Inside a survey drone's fuselage, a part on each side has to tie the wing's carbon sleeves to the rear hull; 200 a year are needed.

Positions are (y aft, z up) in mm, with z 0 on top of the longeron.

- Hold a 33 mm sleeve at (155, 119) and a 14 mm sleeve at (285, 117).
- Wing twist loads these with 470 N, up on one and down on the other.
- Let the wing's leads cross between y 200 and 240, near z 119.
- Stand on the 4 mm longeron, which has 16 mm slots at y 55 and 318. Behind y 425 the longeron steps outboard and lies against the plate's outer face.
- Start at the bulkhead face at y -35, and meet the back's skin overhead, whose curve is supplied.
- Pass bulkheads at y 425 to 429 (slot z -84 to 106) and y 491 to 495 (slot z -84 to 0, and open above it to z 85), and reach the belly near y 720.
- A 3 g landing bends the rear hull with 110 N m, shared by both sides.
- Dry bay, but damp air.

All loads lie in the plate's own plane, so a flat piece will do. I choose 4 mm birch plywood, laser-cut, and varnished except on its bond faces. It is light, and it bonds well to longeron and bulkheads.

Between the two sleeves the web has to carry the 470 N couple in shear. It is therefore open there only for the leads, 60 x 52 mm. The other windows lie ahead of, below and behind the sleeves, with 14 mm corner radii.

Behind y 425 the plate becomes a girder that steps down from the back to the belly and ends at y 724. Three windows leave its chords and diagonals. The upper diagonal is 35 mm wide and carries about 540 N in the landing case: 540 / (35 x 4) = 4 MPa. Its width is there against buckling.

Two 16 mm tabs set the plate in the longeron. The sleeve holes are 0.2 mm over size for the bond.

CAD program (CadQuery, mm):

```python
"""Side plate. Carries the spar sleeves, and the tail's moment from the rear hull to them; between them it is open only for the wing's leads. Drawn in (y, z)."""

import math
import cadquery as cq

GLUE = 0.17  # bond line between a skin and what lies inside it
PLAY = 0.2  # of a tube or tab in a laser-cut or printed hole
WATERLINE = 345  # widest line, parting of all shells, and thrust line
HULL = [  # y, half width, height above and depth below the waterline
    (-580, 0, 0, 0), (-530, 60, 46, 50), (-400, 107, 97, 101), (-230, 132, 137, 128), (0, 138, 158, 138), (230, 133, 159, 135),
    (480, 116, 136, 118), (720, 94, 104, 93), (940, 74, 77, 68), (1130, 58, 55, 51), (1310, 43, 40, 40)]
HULL_FULLNESS = 2.5
HULL_DRAFT = 2
HULL_WALL = 1.1
NOSE_Y = HULL[0][0]
DECK = (-38, 495)
POD = (-35, 425)
PLY = 4
SIDE_PLATE_X, SIDE_PLATE_TABS, TAB = 68, (55, 318), 16
GIRDER_TOP, GIRDER_SOLE, GIRDER_KNEE, GIRDER_END, GIRDER_CHORD = 106, -84, 612, 724, 20
GIRDER_WINDOWS = [[(439, 5), (535, 5), (439, 61)], [(436, -9), (594, -9), (594, -67), (574, -67)], [(606, -10), (713, -10), (713, -55), (606, -68)]]

WING_Z = 455
ROOT = 145
LEAD, LEAD_SWEEP = 5, 0.048  # y of the leading edge on the centreline
TRAIL, TRAIL_SWEEP = 452, -0.067
THICK, CAMBER = 0.125, 0.03  # of the chord
SKIN = 1
BLEND_AHEAD, BLEND_AFT, BLEND_OVER, BLEND_UNDER = 46, 48, 68, 22  # reach of the wing's shoulder on the fuselage
SHOULDER_FIELD, SHOULDER_RADIUS = (315, 195), 160  # half length and half girth of its untrimmed surface, and the radius that the girth is taken on
SPAR = (155, 9)
REAR_SPAR = (285, 7)
SLEEVE, REAR_SLEEVE = 33, 14


def curve(point, start, end, steps):
    """Points of a spline through point(t), and its true direction at both ends."""
    step, near = (end - start) / steps, (end - start) * 1e-5
    ways = [(point(start + near) - point(start)) * (step / near), (point(end) - point(end - near)) * (step / near)]
    return [point(start + k * step) for k in range(steps + 1)], ways


def spread(start, end, step):
    count = max(round(abs(end - start) / step), 1)
    return [start + (end - start) * k / count for k in range(count + 1)]


def hull_bends():
    """Second derivatives of the natural spline through HULL, which runs on the root of the distance from the nose."""
    u = [math.sqrt(row[0] - NOSE_Y) for row in HULL]
    bends = [[0.0] * 3 for _ in u]
    for _ in range(40):
        for k in range(1, len(u) - 1):
            a, b = u[k] - u[k - 1], u[k + 1] - u[k]
            for i in range(3):
                kink = (HULL[k + 1][i + 1] - HULL[k][i + 1]) / b - (HULL[k][i + 1] - HULL[k - 1][i + 1]) / a
                bends[k][i] = (6 * kink - a * bends[k - 1][i] - b * bends[k + 1][i]) / (2 * (a + b))
    return u, bends


KNOTS, BENDS = hull_bends()


def hull_sizes(y, inset=0):
    """Half width, height and depth at y, inset below the outer surface."""
    if inset:
        return [v - inset * math.hypot(1, (w - v) / 0.1) for v, w in zip(hull_sizes(y), hull_sizes(y + 0.1))]
    u = math.sqrt(y - NOSE_Y)
    k = min(sum(u > v for v in KNOTS[1:]), len(KNOTS) - 2)
    h = KNOTS[k + 1] - KNOTS[k]
    b = (u - KNOTS[k]) / h
    a = 1 - b
    return [a * HULL[k][i + 1] + b * HULL[k + 1][i + 1] + ((a**3 - a) * BENDS[k][i] + (b**3 - b) * BENDS[k + 1][i]) * h * h / 6 for i in range(3)]


def hull_x(y, z, inset=0):
    wide, high, deep = hull_sizes(y, inset)
    rise = min(abs(z) / (high if z > 0 else deep), 1)
    return (wide - math.tan(math.radians(HULL_DRAFT)) * abs(z)) * (1 - rise**HULL_FULLNESS) ** (1 / HULL_FULLNESS)


def hull_z(y, x, side, inset=0):
    low, high = 0, hull_sizes(y, inset)[1 if side > 0 else 2]
    for _ in range(30):
        middle = (low + high) / 2
        low, high = (middle, high) if hull_x(y, side * middle, inset) > abs(x) else (low, middle)
    return side * low


def foil(chord, u, inset=0):
    """A point (aft, up) of the section: u is 0 at the nose, 1 and -1 at the upper and lower trailing edge."""
    def outer(u):
        s = u * u
        half = 5 * THICK * (0.2969 * abs(u) - 0.126 * s - 0.3516 * s**2 + 0.2843 * s**3 - 0.1036 * s**4)
        return cq.Vector(chord * s, chord * 4.8 * CAMBER * s * (1 - s) * (1 - 0.35 * s) + math.copysign(chord * half + SKIN * s, u))

    way = (outer(u + 1e-6) - outer(u - 1e-6)).normalized()
    return outer(u) + cq.Vector(way.y, -way.x) * inset


def lead(x):
    return LEAD + LEAD_SWEEP * x


def chord(x):
    return TRAIL + TRAIL_SWEEP * x - lead(x)


def foil_point(x, u, inset=0):
    p = foil(chord(x), u, inset)
    return cq.Vector(x, lead(x) + p.x, p.y)


WING_LIFT = WING_Z - WATERLINE


def hull_turn(y, z, inset):
    """The angle at which a section's arc reaches a height."""
    rise = z / hull_sizes(y, inset)[1]
    return math.atan2(rise, (1 - rise**HULL_FULLNESS) ** (1 / HULL_FULLNESS))


def round_hull(y, girth, inset):
    """A point of the hull, so far round it from the chord plane."""
    (wide, high, _), turn = hull_sizes(y, inset), hull_turn(y, WING_LIFT, inset) + girth / SHOULDER_RADIUS
    c, s = math.cos(turn), math.sin(turn)
    full = (abs(c) ** HULL_FULLNESS + abs(s) ** HULL_FULLNESS) ** (1 / HULL_FULLNESS)
    return cq.Vector((wide - math.tan(math.radians(HULL_DRAFT)) * high * s / full) * c / full, y, high * s / full - WING_LIFT)


def shoulder_point(t, u, inset=0):
    """t is 0 on the root's section, 1 where the blend has run out into the hull, and 2 at the edge of the field; u is the section's."""
    root, s = foil_point(ROOT, u, inset), u * u
    if inset:
        root -= (foil_point(ROOT, math.copysign(1, u), inset) - cq.Vector(ROOT, lead(ROOT) + chord(ROOT) - inset, 0)) * u**12
    start = cq.Vector(root.y, SHOULDER_RADIUS * (hull_turn(root.y, WING_LIFT + root.z, inset) - hull_turn(root.y, WING_LIFT, inset)))
    reach = cq.Vector(BLEND_AFT * s**3 - BLEND_AHEAD * (1 - s) ** 4, 2.6 * u * (1 - s) * (BLEND_OVER if u > 0 else BLEND_UNDER))
    c, n = (f(math.pi * u * (0.6 + 0.4 * s)) for f in (math.cos, math.sin))
    edge = cq.Vector(sum(DECK) / 2, start.y * s**6) + cq.Vector(-SHOULDER_FIELD[0] * c, SHOULDER_FIELD[1] * n) * (1 / (c**4 + n**4) ** 0.25)
    spread_out, beyond = t * t / (1 + 0.5 * t * t) * 1.5, max(t - 1, 0) ** 3
    spot = start + reach * spread_out + (edge - start - reach * 2) * beyond
    return round_hull(spot.x, spot.y, inset) + cq.Vector((ROOT - round_hull(start.x, start.y, inset).x) * max(1 - t, 0) ** 2.4, 0, 0)


def halve(test, low, high):
    """Where a test turns from true to false."""
    for _ in range(22):
        low, high = ((low + high) / 2, high) if test((low + high) / 2) else (low, (low + high) / 2)
    return low


def shoulder_z(x, y, inset=0):
    """Its height over the chord plane."""
    def over(u):
        return shoulder_point(halve(lambda t: shoulder_point(t, u, inset).x > x, 0, 2), u, inset)

    return over(halve(lambda u: over(u).y < y, 0, 1)).z


outside = SIDE_PLATE_X + PLY / 2
top = [(y, WING_LIFT + shoulder_z(outside, y, HULL_WALL + GLUE)) for y in spread(*POD, 15)]
belly, belly_ways = curve(lambda y: cq.Vector(y, hull_z(y, outside, -1, HULL_WALL + GLUE / 3)), GIRDER_END, GIRDER_KNEE + 4, 4)  # its corner rests on the belly, and a fillet fills the wedge
over = [(POD[1], GIRDER_TOP), (POD[1] + PLY + 2, GIRDER_TOP), (GIRDER_KNEE, 0), (GIRDER_END, 0)]
under = [(GIRDER_KNEE - 2 * GIRDER_CHORD, GIRDER_SOLE), (POD[1], -GIRDER_CHORD), (POD[1], 0)]

plate = (
    cq.Workplane("XY", origin=(0, 0, -PLY / 2))
    .spline(top)
    .polyline([*over, (belly[0].x, belly[0].y)], includeCurrent=True)
    .spline(belly, tangents=belly_ways, parameters=list(range(len(belly))), scale=False)
    .polyline([(GIRDER_KNEE, GIRDER_SOLE), *under, (POD[0], 0)], includeCurrent=True)
    .close()
    .extrude(PLY)
)
for corners in GIRDER_WINDOWS:
    plate = plate.cut(cq.Workplane("XY", origin=(0, 0, -PLY / 2)).polyline(corners).close().extrude(PLY).edges("|Z").fillet(7))
for (y, z), tube in ((SPAR, SLEEVE), (REAR_SPAR, REAR_SLEEVE)):
    plate = plate.cut(cq.Workplane("XY", origin=(y, z + WING_LIFT, -PLY / 2)).circle((tube + PLAY) / 2).extrude(PLY))
for y, z, long, high in ((12, 68, 66, 100), (88, 68, 60, 100), (155, 46, 48, 56), (222, 104, 60, 52), (290, 48, 50, 60), (368, 68, 80, 100)):
    plate = plate.cut(cq.Workplane("XY", origin=(y, z, 0)).box(long, high, PLY).edges("|Z").fillet(14))
for y in SIDE_PLATE_TABS:
    plate = plate.union(cq.Workplane("XY", origin=(y, -PLY / 2, 0)).box(TAB, PLY, PLY))

result = plate
```
